Please design the plate that carries three finger posts under a gripper's air cylinder. Datum: the cylinder's axis and its flat front face, which the plate's top meets.

- Cylinder: 40 mm square, centre boss 17 mm across and 2 mm high, 10 mm rod through the middle. Use the M6 threads at (14, -14) and (-14, 14), 12 mm deep, with low heads 10 mm across and 4 mm high.
- Posts: centred at 43.2 mm radius, at 90, 210 and 330 degrees, 9.6 mm radially by 17.6 mm across. Each ends in a tenon 7.4 × 15.3 mm, 1.6 mm high, with 2.5 mm corners, and has two M4 threads 4.7 mm either side of centre, across the radius. All three must hang equally low and square to their radius.
- Moving links rise to 8.3 mm below the datum face and pass under one M6 head.

Each post pushes up with 82 N or pulls down with 98 N, and takes up to 25 N radially at 29.3 mm below the plate. Yearly need: 500.

The posts' position and direction matter most, so their pockets, the centre bore and every hole are milled from the underside in one set-up. Each pocket is 7.5 × 15.5 mm and 1.5 mm deep. The 1.6 mm tenon therefore seats on its floor, and the pocket's sides keep the post square.

The plate is 6061-T6, 4.5 mm thick: a hexagon 59 mm across flats with three arms as wide as the posts. A post bends its arm most at the pocket's inner edge, where 3 mm of plate is left: at worst 98 N × 3.75 mm + 25 N × 32.3 mm over 26.4 mm³, about 45 MPa.

The links come within 3.8 mm of the underside. A 4 mm head on that face would touch them, so each M6 head is sunk 1.7 mm, which leaves 1.5 mm of air and 2.8 mm of plate under the head. The M4 screws go in from above, outside the cylinder. The 17.05 mm bore centres the plate on the boss and passes the rod.

CAD program (build123d, mm):

```python
"""Base plate. z = 0 is its underside; its top, at z = 4.5, meets the cylinder's front face."""

from math import cos, radians, sin
from build123d import *

PILOT_PLAY = 0.05
LEAD_IN = 0.3
M3, M4, M5, M6 = 3, 4, 5, 6
CLEAR = {M3: 3.4, M4: 4.5, M5: 5.5, M6: 6.6}
ARM_ANGLES = (90, 210, 330)
PIVOT_R = 43.2
JOINT_R = 4.8  # round ends of post and link
JOINT_W = 17.6  # width of post, link and base arm
POST_SCREW_Y = 4.7
POCKET_W, POCKET_L, POCKET_R, POCKET_DEPTH = 7.5, 15.5, 2.5, 1.5  # under each base arm: it locates and clocks the post's tenon
BASE_T, BASE_AF, BASE_CORNER_R, BASE_FILLET = 4.5, 59, 5, 4.5
BASE_ARM_R = PIVOT_R + JOINT_R
SPOT_D, SPOT_DEPTH = 11, 1.7  # keeps the screw heads 1.5 clear of the raised links
MOUNT_SQUARE = 28
PILOT_D = 17
MOUNTS = [(MOUNT_SQUARE / 2, -MOUNT_SQUARE / 2), (-MOUNT_SQUARE / 2, MOUNT_SQUARE / 2)]


def swung(point, angle):
    """The point (x, y), turned about the cylinder's axis by angle, in degrees."""
    a = radians(angle)
    return point[0] * cos(a) - point[1] * sin(a), point[0] * sin(a) + point[1] * cos(a)


STANDING = (Align.CENTER, Align.CENTER, Align.MIN)


def nearest(shapes, point):
    return shapes.sort_by_distance(point)[0]


def side_edges(part):
    """The edges of the lowest and the highest face."""
    levels = part.edges().group_by(Axis.Z)
    return levels[0] + levels[-1]


POST_HOLES = [swung((PIVOT_R, side * POST_SCREW_Y), a) for a in ARM_ANGLES for side in (-1, 1)]


def base_outline():
    with BuildSketch() as outline:
        RegularPolygon(BASE_AF / 2, 6, major_radius=False)
        fillet(outline.vertices(), BASE_CORNER_R)
        with PolarLocations(0, len(ARM_ANGLES), ARM_ANGLES[0]):
            Rectangle(BASE_ARM_R, JOINT_W, align=(Align.MIN, Align.CENTER))
        fillet([nearest(outline.vertices(), swung((BASE_AF / 2, side * JOINT_W / 2), a)) for a in ARM_ANGLES for side in (-1, 1)], BASE_FILLET)
    return outline.sketch


def post_pockets():
    with BuildSketch() as pockets:
        with PolarLocations(PIVOT_R, len(ARM_ANGLES), ARM_ANGLES[0]):
            RectangleRounded(POCKET_W, POCKET_L, POCKET_R)
    return pockets.sketch


with BuildPart() as plate:
    extrude(base_outline(), BASE_T)
    extrude(post_pockets(), POCKET_DEPTH, mode=Mode.SUBTRACT)
    Hole((PILOT_D + PILOT_PLAY) / 2)
    chamfer(side_edges(plate), LEAD_IN)
    with Locations(*POST_HOLES):
        Hole(CLEAR[M4] / 2)
    with Locations(*MOUNTS):
        Hole(CLEAR[M6] / 2)
        Cylinder(SPOT_D / 2, SPOT_DEPTH, align=STANDING, mode=Mode.SUBTRACT)

result = plate.part
```
